A drone's nose hatch is held in front by a tongue that slips into this socket, under the rim of the opening. Datum O is the point on the outer skin, on the centre line, above the tongue. The skin there rises aft at 22°.

- The rim's underside lies 3.15 mm below the skin. It has a 14.5 mm hole, square to the skin through O.
- The tongue is a 6 mm round pin. Its axis lies in the centre plane, passes 2.4 mm under O, measured square to the skin, and leans aft by 25° from upright. The pin ends 11 mm down and forward from there.
- The hatch pulls up with about 25 N in flight. Two lever screws at its rear hold it down and keep it from sliding aft, so the tongue can't draw out.
- Rain that enters the hole must not reach the electronics below.
- It is fitted once and stays. We need 150 a year.

The tongue stands nearly 50° off the rim's normal, so the piece is a slanted tube on a curved flange. Sintered nylon makes that in one piece without tools, and PA12 lets the tongue slide.

The bore is 6.5 for the 6 mm tongue and 0.5 deeper than its tip, so the tongue never bottoms before the hatch is down. It is blind: a floor of 2 keeps the rain in the socket. The wall round the bore is 2 as well.

The flange is 24.5 across. It laps the 14.5 hole by 5 all round, and its upper face follows the rim with 0.15 left for epoxy. Because it sits underneath, the hatch's pull presses it against the rim and doesn't peel it off.

The model, in CadQuery:

```python
"""Tongue socket. Blind, so that rain stays out.

The origin lies on the tongue's axis, 2.4 under O square to the skin; z runs up and aft along the tongue.
"""

import math
import cadquery as cq

BOND = 0.15  # bond line
SKIN = 1.5
LINING = SKIN + BOND
FULLNESS, EGG, DRAFT = 2.3, 0.1, 0.05
HULL = [(4, 9, 227, 251), (30, 34, 212, 286), (70, 60, 197, 314), (130, 91, 180, 340), (220, 122, 164, 368),
        (330, 135, 155, 391), (450, 132, 152, 404), (600, 121, 153, 407), (750, 103, 159, 397), (900, 85, 172, 380),
        (1050, 67, 189, 360), (1215, 53, 208, 342), (1400, 44, 223, 324), (1600, 37, 230, 314), (1800, 34, 236, 310)]
TONGUE_Y, TONGUE, TONGUE_LEAN, TONGUE_HOLE = 98, (6, 11), 25, 14.5  # diameter and length; it leans aft from upright


def fair(rows, at):
    """The row at a station, on smooth curves through the given rows."""
    steps = [b[0] - a[0] for a, b in zip(rows, rows[1:])]
    k = min(max(sum(r[0] <= at for r in rows) - 1, 0), len(rows) - 2)
    t, row = (at - rows[k][0]) / steps[k], []
    for column in list(zip(*rows))[1:]:
        rates = [(b - a) / h for a, b, h in zip(column, column[1:], steps)]
        inner = [(p * g + q * h) / (h + g) for p, q, h, g in zip(rates, rates[1:], steps, steps[1:])]
        slopes = [2 * rates[0] - inner[0], *inner, 2 * rates[-1] - inner[-1]]
        a, b, p, q = column[k], column[k + 1], slopes[k] * steps[k], slopes[k + 1] * steps[k]
        row.append((1 + 2 * t) * (1 - t) ** 2 * a + t * (1 - t) ** 2 * p + t * t * (3 - 2 * t) * b + t * t * (t - 1) * q)
    return row


def spaced(a, b, count):
    """Values from a to b."""
    return [a + (b - a) * (k / (count - 1)) for k in range(count)]


def spline(points):
    return cq.Edge.makeSpline(points, parameters=list(range(len(points))))


def hull_spot(rows, y, turn):
    """A point on the left side of an egg-section body: turn is 0 at the crown and pi at the keel."""
    half, keel, crown = fair(rows, y)
    radius = (abs(math.sin(turn)) ** FULLNESS + abs(math.cos(turn)) ** FULLNESS) ** (-1 / FULLNESS)
    s, c = radius * math.sin(turn), radius * math.cos(turn)
    return cq.Vector(half * s * (1 - EGG * c), y, (keel + crown) / 2 + (crown - keel) / 2 * c * (1 - DRAFT * s))


def hull_normal(rows, y, turn):
    along = hull_spot(rows, y + 0.1, turn) - hull_spot(rows, y - 0.1, turn)
    return (hull_spot(rows, y, turn + 0.01) - hull_spot(rows, y, turn - 0.01)).cross(along).normalized()


def hull_inside(rows, y, turn, inset):
    """The point of the section at y that lies inset under the skin."""
    normal = hull_normal(rows, y, turn)
    across = cq.Vector(normal.x, 0, normal.z)
    return hull_spot(rows, y, turn) - across * (inset / across.Length**2)


def hull_points(rows, y, inset):
    points = [hull_inside(rows, y, turn, inset) for turn in spaced(0, math.pi, 17)]
    return [cq.Vector(0, y, points[0].z), *points[1:-1], cq.Vector(0, y, points[-1].z)]


def both_sides(points):
    return cq.Wire.assembleEdges([spline(points), spline([cq.Vector(-p.x, p.y, p.z) for p in points])])


def hull(rows, y0, y1, inset, step):
    """The solid body from y0 to y1, inset under its skin."""
    stations = spaced(y0, y1, max(round(abs(y1 - y0) / step), 3) + 1)
    return cq.Solid.makeLoft([both_sides(hull_points(rows, y, inset)) for y in stations])


def post(d, z0, z1):
    return cq.Workplane("XY", origin=(0, 0, z0)).circle(d / 2).extrude(z1 - z0)


TONGUE_HOLE_AT = cq.Plane(
    origin=(0, TONGUE_Y, fair(HULL, TONGUE_Y)[2]),
    xDir=(1, 0, 0),
    normal=(0, fair(HULL, TONGUE_Y - 0.5)[2] - fair(HULL, TONGUE_Y + 0.5)[2], 1),
).location
TONGUE_SPOT = (TONGUE_HOLE_AT * cq.Location((0, 0, -LINING - SKIN / 2))).toTuple()[0]
TONGUE_AT = cq.Location(cq.Vector(*TONGUE_SPOT), cq.Vector(1, 0, 0), -TONGUE_LEAN)


def under_nose(inset):
    return hull(HULL, TONGUE_Y - 36, TONGUE_Y + 36, inset, 12)


d, length = TONGUE
flange = cq.Workplane(cq.Plane(TONGUE_AT.inverse * TONGUE_HOLE_AT)).circle((TONGUE_HOLE + 10) / 2).extrude(-6)

result = (
    post(d + 4.5, -length - 2.5, length)
    .union(flange)
    .intersect(cq.Workplane(obj=under_nose(LINING + SKIN + BOND).moved(TONGUE_AT.inverse)))
    .cut(post(d + 0.5, -length - 0.5, length))
)
```
